- Needed: 16,000 a year, one behind each driven wheel of a robotic mower.
- Purpose: knock caked grass and soil off the tread before it builds up.
- Datum: ground under the axle's middle; x outward, y aft, z up; mm.
- Wheel: axle at y 0, z 112. Lug tips run at radius 112; the tread covers x 155 to 195.
- Carrier: two bosses topped at z 59.5, at (121, 115) and (143, 120), with pilot holes for 4.2 mm screws. A carrier rib ends at y 103.5, and support ribs below reach z 49.7.
- Load: 80 N downward at x 181, y 114, when someone steps on it or it catches.
- Wet, gritty surroundings.

The piece must reach across the tread without touching it. Its nearest edge stands about 5 mm off the lugs, so only built-up dirt meets it.

Three fins, each 4 mm thick, do the scraping. The middle one reaches x 189 and the outer two x 181. If one outer fin takes the whole 80 N, its root 13 mm inboard sees about 80 × 13 / 48 = 22 MPa, which glass-filled polyamide carries.

The body is 22 mm high, hollowed from above and below to a 3 mm web with 2.4 mm walls. The web sits on the bosses. The load lies 38 mm outside the outer screw, so the inner one, 22 mm further in, holds about 138 N.

Above and below are alike, so the piece turned over fits the other wheel and one mould serves both. A slide forms the gaps between the fins.

CAD program (build123d, mm):

```python
"""Wheel scraper. Alike above and below, so that one piece serves both sides.

x and y are the brief's; z = 0 is the middle of the web, 61 mm above the ground.
"""

import math
from build123d import *

WALL = 3
DRAFT = 1
CLEAR = 4.6
SCRAPER_H = 22
SCRAPER_PLAN = [(106, 104), (140, 104), (152, 110), (168, 110), (168, 131), (124, 131), (109, 121)]
SCRAPER_FINS = (181, 189, 4)  # tip of the outer fins, tip of the middle one, thickness
SCRAPER_SCREWS = [(121, 115), (143, 120)]


def tan(angle):
    return math.tan(math.radians(angle))


def prism(plane, points, start, end):
    """The polygon on that plane, from start to end along its normal."""
    return Solid.extrude(Face(Wire.make_polygon([plane.from_local_coords((u, v, start)) for u, v in points])), plane.z_dir * (end - start))


def rounded(points, radius, by=0):
    """The polygon with round corners, set in by so much."""
    wire = Wire.make_polygon([(x, y, 0) for x, y in points])
    if Face(wire).normal_at().Z < 0:
        wire = Wire.make_polygon([(x, y, 0) for x, y in points[::-1]])
    face = Face(wire.offset_2d(-by, kind=Kind.INTERSECTION) if by else wire)
    return face.fillet_2d(max(radius - by, 0.6), face.vertices())


def tapered(face, z0, z1, draft=DRAFT):
    """The plan at the height z0, drawn up or down to z1 as it narrows by its draft."""
    way = Vector(0, 0, z1 - z0)
    face = face.moved(Pos(0, 0, z0))
    return Solid.extrude_taper(face if face.normal_at().dot(way) > 0 else -face, way, draft)


def fin(a, b, z0, z1, t, top=None):
    """A rib from a to b in plan, t thick at z0 and thinner by its draft at z1; top is where b then lies."""
    across = Vector(b[1] - a[1], a[0] - b[0]).normalized()
    sections = []
    for z, end, thick, back in ((z0, b, t, 0), (z1, top or b, t - abs(z1 - z0) * 2 * tan(0.55), abs(z1 - z0) * tan(0.55))):
        along = (Vector(*end) - Vector(*a)).normalized() * back
        p, q = Vector(*a, z) + along, Vector(*end, z) - along
        sections.append(Wire.make_polygon([p - across * (thick / 2), q - across * (thick / 2), q + across * (thick / 2), p + across * (thick / 2)]))
    return Solid.make_loft(sections, ruled=True)


short, long, thick = SCRAPER_FINS
half, root = SCRAPER_H / 2, SCRAPER_PLAN[3][0]
fingers = lambda tip: rounded([(root - 2.5, 111.2), (tip, 111.2), (tip, 116 if tip == long else 122), (root + 3, 129.8), (root - 2.5, 129.8)], 2)
with BuildPart() as scraper:
    add(tapered(rounded(SCRAPER_PLAN, 4), 0, half, 1.5))
    add(tapered(rounded(SCRAPER_PLAN, 4, 2.4), half, WALL / 2, 1.5), mode=Mode.SUBTRACT)
    add([tapered(fingers(short), half - thick, half, 1.5), tapered(fingers(long), 0, thick / 2, 1.5)])
    add(prism(Plane.XZ, [(root + 0.1, thick / 2), (long + 1, thick / 2 - 0.5), (long + 1, half - thick + 0.5), (root + 0.1, half - thick)], -140, -100), mode=Mode.SUBTRACT)
    add(fin((155, 111), (155, 130), 1, half - 1, 2))
    with Locations(*SCRAPER_SCREWS):
        Cylinder(CLEAR / 2, SCRAPER_H, mode=Mode.SUBTRACT)
    mirror(about=Plane.XY)

result = scraper.part
```
